Sixteen of these join the sides of a quadcopter's battery box to the plates above and below, which makes 1,920 a year. That number should steer the design.

Each sits in the inside corner between a 1.5 mm side panel and a 2 mm plate. Take the datum in that corner, level with the panel's hole. The panel's 3.2 mm hole is 8 mm from the plate. The plate's 3.2 mm hole is 4 mm from the panel's inner face and 7 mm along the corner. Both take M3 × 8 button-head screws from outside, and the box must come apart for repair.

The eight upper blocks share 190 N of battery and payload, 24 N each, or 48 N in a 2 g manoeuvre. The battery leaves 15 mm beside the panel. The blocks get wet now and then.

At 1,920 a year the block should need almost no machining. I saw 14 mm lengths from 12 × 8 mm flat bar in 6061-T6, drill and tap both holes in one jig, and anodise them. Bent brackets would need nuts as well, which are hard to hold inside the box.

The two threads run square to each other. On one centre line they would meet, so they are staggered by the 7 mm between the panel's and the plate's holes, which leaves 4 mm of metal between them. Each hole's axis is 3.5 mm from its end of the block, so 2 mm remains outside the thread.

The 8 mm thickness puts the plate's screw in the middle of the bar and stays well within the 15 mm beside the battery. Both holes go right through, so the taps clear their chips and the screws cannot bottom. The load of 48 N is small for an M3 thread.

The part in build123d (millimetres):

```python
"""Corner block."""

from build123d import *

M3 = 3
BLOCK_L, BLOCK_W, BLOCK_H, BLOCK_STAGGER, BLOCK_SCREW_Z = 14, 8, 12, 7, 8
Y = Vector(0, 1, 0)
ON_Z = (Align.CENTER, Align.CENTER, Align.MIN)


def facing(point, way):
    """A place at point whose Z runs along way."""
    return Plane(origin=point, z_dir=way).location


BLOCK_FOOT = Pos(BLOCK_STAGGER, BLOCK_W / 2)

with BuildPart() as part:
    with Locations((BLOCK_STAGGER / 2, BLOCK_W / 2, 0)):
        Box(BLOCK_L, BLOCK_W, BLOCK_H, align=ON_Z)
    with Locations(BLOCK_FOOT, facing((0, 0, BLOCK_SCREW_Z), Y)):
        Hole(M3 / 2, BLOCK_H)

result = part.part
```
